Ten small connectors in each posable crab join plates that lie in one plane, and let both plates turn. That makes 4,000 a year.

- Each plate is 3 mm thick, with a 3.3 mm hole split to a nearby edge. At the upper leg's knee the edge is straight, 2.9 mm from the hole's centre.
- The two pivots are parallel and square to the plates. The clip must turn at least 25° either way against that straight edge.
- Worst load: at a knee, 0.17 N acting 19 mm from the pivot. The joint must hold this by friction alone.
- A builder pushes each plate on by hand, with 40 N at most, and can pull it off again.
- Plates may come out 0.1 mm thin in dry air.
- Either end must fit any of the plates.

Either end has to fit any plate, so the clip is an H: two equal forks back to back, laser-cut from 3 mm basswood plywood and about 14.6 × 11.2 mm. The face grain must run across the slots: the forces below count on that and on basswood, and a stiffer wood such as birch would push on harder.

A knee asks 0.17 × 19 = 3.2 N mm. Lands 2.88 mm apart squeeze the 3 mm plate by 0.12 mm to hold it. I expect about 35 N mm, and 6 on a plate 0.1 mm thin; both need a test. Nubs 2.75 mm apart drop into the hole and keep the plate on. They rise at 11°, for an estimated push of 33 N on the second plate.

Each slot root is 4.2 mm from its pivot. Against an edge 2.9 mm from the pivot, this allows about 29° each way. With a 2.6 mm web between the roots, the pivots come 11 mm apart. Behind the lands the slot opens to 3.15 mm so the whole prong springs, and round ears at the root spread its bending.

CAD program (build123d, mm):

```python
"""Clip."""

from build123d import *

SHEET = 3
NUB_GAP = 2.75  # between the flat crests of the two nubs
NUB_CREST = 1.5
NUB_RAMP = 0.65  # rises from the plate's face at 11 degrees
SQUEEZE = 0.12  # the lands are this much closer than the sheet is thick
LAND_LENGTH = 2.3  # from the pivot
SLOT = 3.15  # behind the lands the walls stand clear of the plate, so that the whole prong springs
STEP_LENGTH = 0.15  # of the steps behind nub and land
PRONG_TIP = 1.8  # pivot to the fork's mouth
LEAD_IN = 0.3
EAR_WIDTH = 1
EAR_LENGTH = 2
EAR_SLANT = 20
EAR_REACH = (0.4, 0.6)  # past the root and past the wall
CLIP_PITCH = 11
CLIP_WEB = 2.6
CLIP_WIDTH = 11.2
CLIP_HALF = CLIP_PITCH / 2 + PRONG_TIP
CLIP_SLOT_DEPTH = (CLIP_PITCH - CLIP_WEB) / 2
CLIP_BACK = [(CLIP_HALF, 1.6), (6.8, 3.4), (5.6, 4.7), (3.4, 5.4), (0, CLIP_WIDTH / 2)]


def flipped(points):
    """The same points on the other side of the centre line, in the opposite order."""
    return [(-x, y) for x, y in reversed(points)]


def outline(runs):
    with BuildSketch() as sketch:
        with BuildLine():
            for run in runs:
                if len(run) == 2:
                    Line(*run)
                else:
                    Spline(*run)
        make_face()
    return sketch.sketch


def fork(at, heading, depth, ears=True):
    """The slot of a fork whose pivot is at a point, with its root that deep along the heading."""
    face, crest, land, wall = SHEET / 2, NUB_GAP / 2, (SHEET - SQUEEZE) / 2, SLOT / 2
    nub, throat = NUB_CREST / 2, -NUB_CREST / 2 - NUB_RAMP
    beyond = -2 * PRONG_TIP - throat
    with BuildSketch() as sketch:
        with BuildLine():
            Polyline(
                (beyond, 0), (beyond, face + 2 * LEAD_IN), (throat, face),
                (-nub, crest), (nub, crest), (nub + STEP_LENGTH, land),
                (LAND_LENGTH, land), (LAND_LENGTH + STEP_LENGTH, wall), (depth, wall), (depth, 0),
            )
            mirror(about=Plane.XZ)
        make_face()
        for way in (1, -1) if ears else ():
            end = (depth + EAR_REACH[0] - EAR_WIDTH / 2, way * (wall + EAR_REACH[1] - EAR_WIDTH / 2))
            with Locations(Location(end, way * EAR_SLANT) * Pos(X=(EAR_WIDTH - EAR_LENGTH) / 2)):
                SlotOverall(EAR_LENGTH, EAR_WIDTH)
    return sketch.sketch.moved(Location(at, heading))


upper = CLIP_BACK + flipped(CLIP_BACK)[1:]
lower = [(-x, -y) for x, y in upper]
with BuildPart() as clip:
    extrude(outline([upper, [upper[-1], lower[0]], lower, [lower[-1], upper[0]]]), SHEET, dir=(0, 0, 1))
    for x, heading in ((-CLIP_PITCH / 2, 0), (CLIP_PITCH / 2, 180)):
        extrude(fork((x, 0), heading, CLIP_SLOT_DEPTH), SHEET, dir=(0, 0, 1), mode=Mode.SUBTRACT)

result = clip.part
```
